- Finger grip for the table brake of a benchtop pipetting robot. Pulled 10 mm forward it frees the table; pushed back it locks it.
- Datum: middle of the steel brake slide's front edge, on its top face, with the brake on.
- Slide: 5 thick, 88 wide, widening to 124 from 20 behind the edge. M3 threads at 0 and ±34 sideways, 14 behind.
- Table cover: wall from 0 to 3 ahead, with an opening 99 wide, from 6.1 below to 4.9 above. The wall continues above it.
- A second handle lies underneath: 64.4 wide, top 6.5 below, front face 4 ahead.
- A fingertip must get behind the grip from below.
- Pull: 20 N; push: about 10 N.
- Parts that users move are blue. Wiped with 70% ethanol.
- Needed: 400 a year.

A fingertip has to hook in from below, so the handle is a shallow hood, open underneath and at the back. This shape leaves a plain two-part mould without slides, and PC-ABS can be coloured blue right through. Walls are 2 mm, with 1° of draft.

- **Reach:** the front wall's inner face is 22 mm ahead of the slide, which leaves 18 mm for the finger in front of the lower handle.
- **Fit in the cover:** 96 mm wide and 9 mm high, it has 1.5 mm free at each side and 1 mm above and below.
- **Back end:** it stops 1 mm before the slide widens, so its sides can hang down past the slide's narrow end and hide it.
- **Fixing:** three bosses, 8 mm across, stand on the slide and carry the top wall. Pulled out, the M3 button heads still end 1.1 mm behind the cover's wall, so they neither hit it nor show in front.

The part in CadQuery (millimetres):

```python
"""Brake handle. Two positions: in, the table is locked; out, it is free. Open underneath, for a fingertip behind its front wall.

The brief's datum, on the slide's front edge, lies at (0, -124, 79.1) here; forward is -Y and up is +Z.
"""

import cadquery as cq

CLEARANCE = {3: 3.4, 4: 4.5, 5: 5.5}
TABLE_TOP = 74
BRAKE_FACE = -148
HANDLE_WALL = 2

HANDLE_SCREWS = [(x, -110) for x in (-34, 0, 34)]


def block(x, y, z, r=0, taper=0):
    """A block between limits (x: to both sides), its upright edges rounded."""
    (y0, y1), (z0, z1) = y, z
    plan = cq.Sketch().rect(2 * x, y1 - y0)
    if r:
        plan = plan.vertices().fillet(r).reset()
    return (
        cq.Workplane("XY", origin=(0, (y0 + y1) / 2, z0))
        .placeSketch(plan)
        .extrude(z1 - z0, taper=taper)
    )


def handle_body(inset):
    return (
        block(48 - inset, (BRAKE_FACE + inset, -90), (74, 83 - inset), 9 - inset, taper=1)
        .faces(">Z")
        .edges()
        .fillet(1.2)
        .cut(block(50, (inset - 105, -80), (74, 83), taper=-1))
    )


screws = cq.Workplane("XY", origin=(0, 0, TABLE_TOP + 5.1)).pushPoints(HANDLE_SCREWS)
bosses = screws.circle(8 / 2).extrude(2)
hole = cq.Solid.makeCone((CLEARANCE[3] + 0.2) / 2, CLEARANCE[3] / 2, 5)
holes = screws.eachpoint(lambda place: hole.moved(place))

handle = handle_body(0).cut(handle_body(HANDLE_WALL)).union(bosses)
for tool in holes.vals():
    handle = handle.cut(cq.Workplane(obj=tool))

result = handle
```
